- Two motor cables, 5.5 and 5 mm across, pass through a robot's wrist joint inside a steel tube with a smooth 22 mm bore, 137 mm long.
- The tube turns with the wrist, 115° each way. The cables are tied on the forearm's side and twist between that tie and this part.
- Wanted: a part in the bore that holds both cables at the wrist's end of the twist, so that none of it reaches the motor's plugs.
- It also closes the bore against dust and splashed coolant, to IP54.
- It must come out with the cables when they are changed.
- Yearly number: 300.

The tube offers nothing to screw to, and the part has to leave with the cables, so it holds by squeeze alone. It is a plain NBR disc, compression moulded.

The disc is 22.6 mm across for the 22 mm bore. In a smooth machined bore, 0.6 mm of oversize is enough to seal and grip, and the disc can still be pushed in and drawn out. It is 12 mm thick, which gives each cable a grip of more than two diameters and keeps the disc from tipping.

The two holes have the cables' own diameters, and the squeezed rubber closes on them. They lie on opposite sides of the centre, 9.2 mm apart. That leaves about 4 mm of rubber between the holes and about 4 mm outside the larger one, so the pressure is even. Because the holes lie off the centre, the pair cannot turn in the disc when it twists. Each cable is round in a round hole, so it is the grip of the squeezed rubber alone that keeps it from spinning about its own axis.

It has no slit that could leak, so it goes on before the plugs.

The model, in build123d:

```python
"""Wrist grommet."""

import math
from build123d import *

GROMMET_T, GROMMET_GRIP = 12, 0.6  # rubber discs that grip and seal the cables: thickness, and oversize in a machined bore
GUARD5 = (22, 27, 134, 9)
TRUNK = (10, 6, 6, 5, 5.5, 5, 6, 5)  # diameters of the robot's motor cables, power and encoder by turns; the fifth and sixth pass through this part
WRIST_LANES = ((3, 3.5), (-3, -3.5))


def rounded(points):
    """Corners (u, v) or (u, v, radius) of a closed outline as (arc start, arc middle, arc end, centre); a sharp corner has no centre."""
    out = []
    for before, corner, after in zip([points[-1], *points], points, [*points[1:], points[0]]):
        p = complex(*corner[:2])
        if len(corner) < 3 or not corner[2]:
            out.append((p, p, p, None))
            continue
        a, b = (complex(*q[:2]) - p for q in (before, after))
        a, b = a / abs(a), b / abs(b)
        half, way = math.acos((a * b.conjugate()).real) / 2, (a + b) / abs(a + b)
        centre = p + way * corner[2] / math.sin(half)
        out.append((p + a * corner[2] / math.tan(half), centre - way * corner[2], p + b * corner[2] / math.tan(half), centre))
    return out


def outline(points, plane=Plane.XY):
    """A sketch from its corners."""
    corners, edges = rounded(points), []
    spot = lambda c: plane.from_local_coords((c.real, c.imag))
    for (start, middle, end, centre), following in zip(corners, [*corners[1:], corners[0]]):
        if centre is not None:
            edges.append(Edge.make_three_point_arc(spot(start), spot(middle), spot(end)))
        if abs(following[0] - end) > 1e-6:
            edges.append(Edge.make_line(spot(end), spot(following[0])))
    face = Face(Wire(edges))
    return face if face.normal_at().dot(plane.z_dir) > 0 else -face


def circle(centre, d):
    """A round outline, as corners."""
    return [(centre[0] + a * d / 2, centre[1] + b * d / 2, d / 2) for a, b in ((1, 1), (-1, 1), (-1, -1), (1, -1))]


def circles(points, d):
    return [Pos(p) * Face(Wire.make_circle(d / 2)) for p in points]


WRIST_GROMMET = circle((0, 0), GUARD5[0] + GROMMET_GRIP), list(zip(TRUNK[4:6], WRIST_LANES))


def grommet(edge, holes):
    with BuildPart() as plug:
        extrude(outline(edge), GROMMET_T)
        extrude([face for d, point in holes for face in circles([point], d)], GROMMET_T, mode=Mode.SUBTRACT)
    return plug.part


result = grommet(*WRIST_GROMMET)
```
